This housing lets a pump's excess pressure return from outlet to inlet. It bolts to a flat pad on the pump's head; take the pad as datum, midway between two 16 mm passages 56 mm apart, outlet and inlet. Four M6 x 16 screws fit threads at 54 x 56 mm, 10 mm deep, over gaskets 0.41 mm thick when tight.

Inside works a 20 mm poppet with a 45° cone and 15.8 mm guide legs, 16 mm long. Behind it is an 18 mm spring. A bonnet with an M27 x 1.5 thread closes the end: its sealing ring needs a flat face 48 mm from the valve seat, and it reaches 11 mm in from there.

Stay within 95 mm of the pad. Up to 39 L/min passes, at up to 14 bar, of liquids that attack plain steel. Yearly need: 600.

Laying the barrel parallel to the pad lets one short leg drop to each passage and keeps the whole body within 46 mm of the pad. It is a 316 investment casting, since legs, barrel and flange would waste much bar. The joint face, throat, seat, chamber, thread and end face are machined.

A web 14 mm wide joins the barrel to the flange, from the outlet leg to the flange's edge past the inlet leg. Without it the barrel would clear the flange by only 1 mm, too narrow a slot for the casting's ceramic shell. Beside the web the gap starts at 2.4 mm and widens outward.

The barrel's axis is 27 mm above the joint face. A 16 mm throat guides the poppet's legs with 0.2 mm of play. Its edge is broken by 0.3 mm at 45° to make a narrow seat. The chamber behind is 25.5 mm, so the ring round the poppet has 196 mm², nearly the throat's 201.

The seat lies 1 mm to the outlet side of centre. That puts the bonnet's end 36 mm from centre, 0.5 mm past the edge of the inlet leg's 15 mm bore, so it doesn't cover it.

Walls are 4 mm in the legs and 4.5 mm outside the thread. The 8 mm flange leaves 7.6 mm of each screw in the head.

The model, in OpenSCAD:

```openscad
// Valve body.

$fn = 96;

VALVE_H = 27;
VALVE_T = 8;
VALVE_D = 36;
VALVE_TAIL_D = 28;
VALVE_TAIL = -43;
VALVE_WAIST = -14;
VALVE_END = 47;
LEG_PITCH = 56;
LEG_D = 23;
LEG_BORE = 15;
LEG_PAD = 28;
WAY_D = 16;
SEAT_Y = -1;
SEAT_EDGE = 0.3;
VALVE_PITCH = 54;
VALVE_HOLE = 6.6;
VALVE_EAR = 14;
CHAMBER_D = 25.5;
CHAMBER_TAP = 17;
BONNET_THREAD = 27;
LEGS = [[0, -LEG_PITCH / 2], [0, LEG_PITCH / 2]];
LEG_FILLET = 2;
TAIL_FILLET = 6;
EPS = 0.01;

// A turned body on the valve axis, from [diameter, y] points that run up y.
module turned(outside) {
    points = concat(
        [[0, outside[0][1]]],
        [for (p = outside) [p[0] / 2, p[1]]],
        [[0, outside[len(outside) - 1][1]]]
    );
    translate([0, 0, VALVE_H])
        rotate([-90, 0, 0])
            rotate_extrude()
                polygon(points);
}

// A two-bolt flange: its flanks touch both the centre and the ears.
module oval(d, ear, pitch) {
    hull() {
        circle(d = d);
        for (x = [-pitch / 2, pitch / 2])
            translate([x, 0]) circle(d = ear);
    }
}

// The joint between head and valve: a flange round each passage, and a bar between them.
module valve_face() {
    square([VALVE_EAR, LEG_PITCH], center = true);
    for (p = LEGS)
        translate(p) oval(LEG_PAD, VALVE_EAR, VALVE_PITCH);
}

// A leg with a fillet where it stands on the flange.
module leg() {
    foot = LEG_D / 2 + LEG_FILLET;
    rotate_extrude()
        polygon(concat(
            [[0, 0], [foot, 0]],
            [for (i = [0 : 24])
                let (a = 270 - 90 * i / 24)
                [foot + LEG_FILLET * cos(a), VALVE_T + LEG_FILLET + LEG_FILLET * sin(a)]],
            [[LEG_D / 2, VALVE_H], [0, VALVE_H]]
        ));
}

THROAT_END = -(LEG_PITCH + WAY_D) / 2 - 1;

module barrel() {
    tail_round = [for (i = [0 : 24])
        let (a = 270 + 90 * i / 24)
        [VALVE_TAIL_D - 2 * TAIL_FILLET + 2 * TAIL_FILLET * cos(a),
         VALVE_TAIL + TAIL_FILLET + TAIL_FILLET * sin(a)]];
    turned(concat(
        tail_round,
        [[VALVE_TAIL_D, VALVE_WAIST], [VALVE_D, SEAT_Y - 4], [VALVE_D, VALVE_END]]
    ));
}

// The web fills the narrow slot under the barrel, from the outlet leg to the flange's far edge
module web() {
    linear_extrude(VALVE_H)
        intersection() {
            valve_face();
            translate([0, LEG_PITCH / 2])
                square([VALVE_EAR, 2 * LEG_PITCH], center = true);
        }
}

module valve_casting() {
    linear_extrude(VALVE_T) valve_face();
    for (p = LEGS)
        translate([p[0], p[1], 0]) leg();
    web();
    barrel();
}

thread_end = VALVE_END - CHAMBER_TAP;

module chamber() {
    turned([
        [WAY_D, THROAT_END],
        [WAY_D, SEAT_Y],
        [WAY_D + 2 * SEAT_EDGE, SEAT_Y + SEAT_EDGE],
        [CHAMBER_D, SEAT_Y + SEAT_EDGE],
        [CHAMBER_D, thread_end],
        [BONNET_THREAD, thread_end],
        [BONNET_THREAD, VALVE_END + EPS]
    ]);
}

module leg_bores() {
    for (p = LEGS)
        translate([p[0], p[1], -EPS])
            cylinder(d = LEG_BORE, h = VALVE_H + EPS);
}

module screw_holes() {
    for (x = [-VALVE_PITCH / 2, VALVE_PITCH / 2], y = [-LEG_PITCH / 2, LEG_PITCH / 2])
        translate([x, y, -EPS])
            cylinder(d = VALVE_HOLE, h = VALVE_H + EPS);
}

difference() {
    valve_casting();
    chamber();
    leg_bores();
    screw_holes();
}
```
